The nose of an 81 kg cleaning robot needs a cover that senses a touch by moving 2 mm back. Places are x forward, y left, z up from the floor under the robot's middle. The cover slides on a plate whose top is at z 175, on four bushes at (125, ±240) and (222, ±158), each held by a 4.2 mm tapping screw from below. Springs push it forward with 10 N each at (262, ±110, 190), and switch plungers meet it at (262, ±80, 188). A camera at (281, 0, 193) looks 45 degrees up, with screws at (269, ±52, 179). A scanner needs z 208 to 246 free. A 138 mm brush turns under the front right corner about (245, -194), its 37 mm motor above it. Side covers begin at about x 94, but below z 113 a door on each side reaches forward to x 168. 2,000 a year.

It takes knocks and carries many fixings, so I mould it in ABS with a 3 mm wall. It is a cap, open below, from z 34 to 208. Its walls lean out by 1 degree, and every boss and rib hangs from the roof along the pull, so a two-part tool makes it.

Four 8.4 mm bosses with 3.4 mm holes take the bush screws, each braced by two ribs. One rib, 56 mm wide, on each side meets both spring and plunger, so they move together. The camera looks through a slot in a sloping face.

The front right corner swells into a lobe that covers the brush's motor; the tufts still reach about 18 mm ahead of it. The gap to the side covers is 2.5 mm, which leaves 0.5 mm after the travel. The flanks are cut away round the doors, 2 mm above them and at least 2.6 mm ahead of them, which leaves 0.6 mm after the travel. The bumper senses a touch but can't absorb a run into a wall.

The part in CadQuery (millimetres):

```python
"""Bumper."""

import math
import cadquery as cq

SKIRT_Z = 34
DOOR_Z = 113
BUMPER_Z = 208
CHASSIS_Z = 172
CHASSIS_T = 3
CHASSIS_TOP = CHASSIS_Z + CHASSIS_T
WALL = 3
FRONT_R, REAR_R, SIDE_R, STATIONS = 850, 2100, 2500, (8, 8, 5, 6, 6)
BASE = ((34, 298, -284, 270, 110, 100), (173, 296, -284, 267.6, 108, 100))
LOBE = ((287, -126), (284, -146), (285, -163), (290, -181), (294, -199), (293, -219), (286, -239), (272, -253), (252, -260), (225, -262), (190, -263), (150, -264))
BUMPER_SEAM = ((166, 94), (246, 99))
DOOR_X = (-48, 168)
DOOR_GAP = 2
BUMPER_TRAVEL, CHAMFER_Z = 2, 173
BUMPER_CAMERA = (281, 0, 193)
CAMERA_SCREWS = 104
CAMERA_SEAT = 14
BUMPER_SLIDES = ((125, 240), (222, 158))
BUMPER_RIB = 262


def plan(front, rear, half, r_front, r_rear):
    """Stations round a plan of tangent arcs: bowed nose, corner, bowed side, corner, bowed tail, and back on the right."""
    side, nose, tail = cq.Vector(0, half - SIDE_R), cq.Vector(front - FRONT_R, 0), cq.Vector(rear + REAR_R, 0)

    def corner(end, big, r, way):
        a, b, span = big - r, SIDE_R - r, side - end
        along, u = (a * a - b * b + span.Length**2) / (2 * span.Length), span.normalized()
        return end + u * along + cq.Vector(-u.y, u.x) * (way * math.sqrt(a * a - along * along))

    a, b = corner(nose, FRONT_R, r_front, 1), corner(tail, REAR_R, r_rear, -1)
    turns = [0, *(math.atan2(v.y, v.x) for v in (a - nose, a - side, b - side, b - tail)), math.pi]
    arcs = zip((nose, a, side, b, tail), (FRONT_R, r_front, SIDE_R, r_rear, REAR_R), turns, turns[1:], STATIONS)
    left = [c + cq.Vector(math.cos(t), math.sin(t)) * r for c, r, t0, t1, n in arcs for t in (t0 + (t1 - t0) * k / n for k in range(n))]
    return [*left, cq.Vector(rear, 0), *(cq.Vector(p.x, -p.y) for p in left[:0:-1])]


def skin(*courses):
    """A solid through courses of stations: each is a closed, smooth spline in spans of six stations."""
    count, first = len(courses[0]), courses[0] * 2
    run = [0.0]
    for a, b in zip(first, first[1:]):
        run.append(run[-1] + (b - a).Length)
    marks = [*range(3, count - 1, 6), count + 3]

    def spans(points):
        whole = cq.Edge.makeSpline(points, periodic=True, parameters=run[: count + 1])._geomAdaptor()
        twice = points * 2

        def way(k):
            return cq.Vector(whole.DN(run[k % count], 1))

        return [
            cq.Edge.makeSpline(twice[a : b + 1], tangents=[way(a), way(b)], parameters=run[a : b + 1], scale=False)
            for a, b in zip(marks, marks[1:])
        ]

    rings = [spans(points) for points in courses]
    walls = [cq.Face.makeRuledSurface(a, b) for low, high in zip(rings, rings[1:]) for a, b in zip(low, high)]
    ends = [cq.Face.makeFromWires(cq.Wire.assembleEdges(ring)) for ring in (rings[0], rings[-1])]
    return cq.Solid.makeSolid(cq.Shell.makeShell(walls + ends))


def boss(at, length=35, d=6.6, pilot=2.4):
    """A screw boss from its face up into a wall, with a cored pilot hole."""
    grow, narrow = (length * math.tan(math.radians(draft)) for draft in (0.5, 0.25))
    return (
        cq.Workplane("XZ")
        .polyline([(pilot / 2, 0), (d / 2, 0), (d / 2 + grow, length), (pilot / 2 - narrow, length)])
        .close()
        .revolve(360, (0, 0, 0), (0, 1, 0))
        .translate(at)
    )


def rib(at, foot, root, top=210):
    """A drafted rib from its foot up to its root in the wall."""
    return cq.Workplane("XY", origin=at).rect(*foot).workplane(offset=top - at[2]).rect(*root).loft(ruled=True)


def bumper_course(z, inset):
    """The bumper's plan, with the lobe over the side brush."""
    points = plan(*BASE[1][1:])
    points = [p for p in points if p.y >= 0 or p.x < 110] + [cq.Vector(*p) for p in LOBE[::-1]] + [p for p in points if -115 < p.y < 0 and p.x > 0]
    ways = [(b - a).normalized() for a, b in zip(points[-1:] + points, points[1:] + points[:1])]
    return [cq.Vector(p.x - w.y * inset, p.y + w.x * inset, z) for p, w in zip(points, ways)]


def bumper_body(w):
    lean = (BASE[0][3] - BASE[1][3]) / (BASE[1][0] - BASE[0][0])
    body = skin(
        bumper_course(-10 - w, w - lean * (CHAMFER_Z + 10)),
        bumper_course(CHAMFER_Z - 0.1 * w, w),
        bumper_course(BUMPER_Z - w, 8 + 0.8 * w),
    )
    face = (
        cq.Workplane(cq.Plane(BUMPER_CAMERA, (0, 1, 0), (1, 0, 1)))
        .workplane(offset=-w)
        .polyline([(-64 - w, -40), (64 + w, -40), (76 + w, 40), (-76 - w, 40)])
        .close()
        .workplane(offset=25 + w)
        .polyline([(-88 - w, -40), (88 + w, -40), (100 + w, 40), (-100 - w, 40)])
        .close()
        .loft(ruled=True)
    )
    return cq.Workplane(obj=body).cut(face, clean=False)


x, _, z = BUMPER_CAMERA

skirt = cq.Workplane("XY", origin=(0, 0, -50)).rect(800, 800).extrude(SKIRT_Z + 50)

(x0, x1), door_top = DOOR_X, DOOR_Z + DOOR_GAP
door = (
    cq.Workplane("XZ")
    .polyline([
        (x0 - DOOR_GAP, -60),
        (x1 + 1.3 * DOOR_GAP + 1.5, -60),
        (x1 + 1.3 * DOOR_GAP, door_top),
        (x0 - DOOR_GAP, door_top),
    ])
    .close()
    .extrude(400, both=True)
    .edges("|Y")
    .edges(">Z")
    .fillet(8 + DOOR_GAP)
)

# All that lies behind the seam and its gap
(za, xa), (zb, xb) = BUMPER_SEAM
seam = [(xa + (xb - xa) * (h - za) / (zb - za) + BUMPER_TRAVEL + 0.5, h) for h in (-100, 800)]
behind = cq.Workplane("XZ").polyline([*seam, (-500, 800), (-500, -100)]).close().extrude(400, both=True)

window = cq.Workplane("XY", origin=(x - 1, 0, 170)).rect(13, 75).extrude(50).edges("|Z").fillet(6.4)

# Bosses and ribs on the left, then on both sides
inside = boss((x - 12, CAMERA_SCREWS / 2, z - CAMERA_SEAT)).union(rib((BUMPER_RIB + 1, 98, 178), (1.6, 56), (2.2, 57)))
for bx, by in BUMPER_SLIDES:
    slide = boss((bx, by, CHASSIS_TOP + 0.2), d=8.4, pilot=3.4)
    for dy in (-6, 6):
        slide = slide.union(rib((bx, by + dy, CHASSIS_TOP + 0.2), (1.4, 6), (2, 7)))
    inside = inside.union(slide)
inside = inside.mirror("XZ", union=True).intersect(bumper_body(WALL / 2))

result = (
    bumper_body(0)
    .cut(skirt, clean=False)
    .cut(door, clean=False)
    .cut(behind, clean=False)
    .cut(window, clean=False)
    .cut(bumper_body(WALL), clean=False)
    .union(inside, clean=False)
)
```
